- Carries the grip pad of a wheel gripper inward from the jaw's post, so that the post stays clear of the tyre.
- Datum: the post's face, the middle of its 90 mm width, and its lower end.
- Post: six M8 screws come through it at 24 mm either side, at heights 15.5, 37.5 and 59.5, and stand out 15 mm.
- Pad: 90 wide and 74.4 high, its back 62 mm from the post; four M5 at 12 mm either side, heights 23.5 and 51.5.
- Steel plates below and above box the pad in. Each has four M5 at 36 mm either side, 8 and 55 mm from the post.
- Load: 7 kN at most, straight into the post; half a 105 kg wheel hangs on the pad, 74 mm out.
- Tyre dirt, knocks. 1,200 a year.

Nearly all the load is pressure: 7 kN on 90 x 75 mm is about 1 MPa. The wheel's weight adds 515 N × 0.074 m = 38 Nm, which six M8 screws hardly notice. A solid block does this, and aluminium keeps it light at the end of the robot's arm.

I saw it from 6061-T6 flat bar to 90 x 62 x 75 mm. The height gives the pad 0.6 mm of play between the two plates, so they take its weight without clamping it.

The M8 threads are 18 mm long, for 15 mm of screw; the M5 threads are 14 mm. The holes from the back and from the front end well apart inside the block.

Each side has a recess of 54 x 52 mm, 4 mm deep. It stops 2.5 mm short of the outer M5 threads.

CAD program (CadQuery, mm):

```python
"""Jaw finger."""

import cadquery as cq

PITCH = {5: 0.8, 8: 1.25}
TAP_DRILL = {5: 4.2, 8: 6.8}

POST_W = 90
FINGER = (62, 75)  # out from the post, high
FINGER_RECESS = 4
GROOVE_PITCH = 14
STRAP_Y = -31.5  # middle of the strap screws


def tapped(d, length):
    """The room of a tapped hole that goes down from the origin."""
    r, core = d / 2, TAP_DRILL[d] / 2
    depth = length + 3 * PITCH[d]
    profile = [
        (0, -depth - 0.6 * core),
        (core, -depth),
        (core, -length),  # tap: the thread's length
        (r, -length),
        (r, 0.5),
        (0, 0.5),
    ]
    return cq.Workplane("XZ").polyline(profile).close().revolve(360, (0, 0, 0), (0, 1, 0)).val()


m8 = tapped(8, 18)
m5 = tapped(5, 14)

finger = cq.Workplane("XY").box(POST_W, *FINGER, centered=(True, False, False)).translate((0, -FINGER[0], 0))

# recess
recess = (
    cq.Workplane("YZ", origin=(POST_W / 2 - FINGER_RECESS, -FINGER[0] / 2, FINGER[1] / 2 + 3))
    .rect(54, 52)
    .extrude(FINGER_RECESS + 1)
    .edges("|X")
    .fillet(7)
)
finger = finger.cut(recess).cut(recess.mirror("YZ"))

# screws
screws = (
    cq.Workplane("ZX", origin=(0, 0, FINGER[1] / 2))
    .rarray(22, 48, 3, 2)
    .eachpoint(lambda loc: m8.moved(loc), useLocalCoordinates=True)
)

# pad screws
pad_screws = (
    cq.Workplane("XZ", origin=(0, -FINGER[0], FINGER[1] / 2))
    .rarray(24, 2 * GROOVE_PITCH, 2, 2)
    .eachpoint(lambda loc: m5.moved(loc), useLocalCoordinates=True)
)

# strap screws
strap_screws = (
    cq.Workplane(cq.Plane(origin=(0, STRAP_Y, 0), xDir=(1, 0, 0), normal=(0, 0, -1)))
    .rarray(72, 47, 2, 2)
    .eachpoint(lambda loc: m5.moved(loc), useLocalCoordinates=True)
)

# keeper screws
keeper_screws = (
    cq.Workplane("XY", origin=(0, STRAP_Y, FINGER[1]))
    .rarray(72, 47, 2, 2)
    .eachpoint(lambda loc: m5.moved(loc), useLocalCoordinates=True)
)

result = finger.cut(screws).cut(pad_screws).cut(strap_screws).cut(keeper_screws)
```
